One of the two hand grips of an underwater scooter has no control above it. This cap closes that place on top of the carrier plate and holds the thread for the grip's bolt. Datum: bolt axis on the plate's top face, z up.

- Plate: 5 thick, bolt hole 8.5, two key holes of 5.24 at x ±7.5, y 7.5.
- Bolt: M8, comes from below and reaches z 5.3.
- Thread: a bought stainless insert, 6.4 long, for a hole of 9.6; its head, 12.7 × 1.2, faces the plate.
- The user turns the grip tight with about 2 N·m; the cap must not turn with it.
- The grip below is 35.9 across, and the cap should follow it.
- It is changed over with the control by hand.
- Seawater and sun; 1,000 a year.

Pull and twist come from the bolt, and I keep the pull out of the plastic. The insert is sunk in from below, so its head lies on the plate and the preload runs from metal to metal.

What remains is the twist. Two pegs, 5 mm thick and 3.5 long, stand in the plate's key holes, 15 apart. Both are on the same side of the axis, and the bolt has play in its hole, so they take the twist as a couple over those 15 mm. 2 N·m puts 133 N on each, about 7 MPa in shear, which PC-ABS bears easily.

The cap is 35.9 across and 8 high, a moulded shell with a 3 mm top. A 17 mm boss surrounds the insert and stays closed above it, so the thread doesn't show. Eight ribs of 1.7 run from boss to rim and rest on the plate, so a knock doesn't dent the top. Inside the shell a post backs each peg up to the top. Fine ring grooves are moulded in the top face.

CAD program (CadQuery, mm):

```python
"""Grip cap."""

import math
import cadquery as cq

SIDES = (1, -1)
Z = cq.Vector(0, 0, 1)
DRAFT = 0.6
KEY_PEGS = [(s * 7.5, 7.5) for s in SIDES]
KEY_D = 5
KEY_LENGTH = 3.5
GRIP_D = 35.9
CAP_HEIGHT = 8
CAP_RINGS = (2.2, 4.4, 6.6, 8.8)
GRIP_INSERT = (9.6, 6.4)
INSERT_HEAD = (12.7, 1.2)


def slope(degrees):
    return math.tan(math.radians(degrees))


def peg(at, way, d, length, draft):
    """A boss or core pin that is d across at its root and narrows along its way."""
    return cq.Solid.makeCone(d / 2, d / 2 - length * slope(draft), length, cq.Vector(*at), way)


r, h, boss = GRIP_D / 2, CAP_HEIGHT, 8.5
rings = [corner for x in CAP_RINGS[::-1] for corner in ((x + 0.4, h), (x, h - 0.3), (x - 0.4, h))]
profile = (
    cq.Sketch()
    .polygon([(0, 0), (boss, 0), (boss + 0.1, h - 3), (r - 4, h - 3), (r - 2.6, h - 4.5), (r - 2.5, 0), (r, 0), (r - 0.2, h - 2.6), (r - 2.8, h),
              (13.6, h), (13.3, h - 0.6), (12.5, h - 0.6), (12.2, h), *rings, (0, h), (0, 0)])
    .vertices(cq.selectors.BoxSelector((r - 3, h - 2.8, -1), (r, h + 0.1, 1)))
    .fillet(1.5)
    .reset()
)
cap = cq.Workplane("XZ").placeSketch(profile).revolve(360, (0, 0, 0), (0, 1, 0))

for x, y in KEY_PEGS:
    cap = cap.union(peg((x, y, 0), -Z, KEY_D, KEY_LENGTH, 2))
    cap = cap.union(peg((x, y, 0), Z, KEY_D, h - 2.9, -1))

# ribs that bear on the plate
rib_start, rib_end, rib_width, rib_height = boss - 0.5, r - 2, 1.7, h - 2.9
rib_length = rib_end - rib_start
inset = rib_height * slope(DRAFT)
rib = (
    cq.Workplane("XY", origin=((rib_start + rib_end) / 2, 0, 0))
    .rect(rib_length - 2 * inset, rib_width - 2 * inset)
    .workplane(offset=rib_height)
    .rect(rib_length, rib_width)
    .loft(ruled=True)
)
for k in range(8):
    cap = cap.union(rib.rotate((0, 0, 0), (0, 0, 1), k * 45))

insert_bore = (
    cq.Workplane("XY")
    .circle((INSERT_HEAD[0] + 0.1) / 2)
    .extrude(INSERT_HEAD[1])
    .union(peg((0, 0, 0), Z, GRIP_INSERT[0], GRIP_INSERT[1] + 0.2, 0.52))
)

result = cap.cut(insert_bore)
```
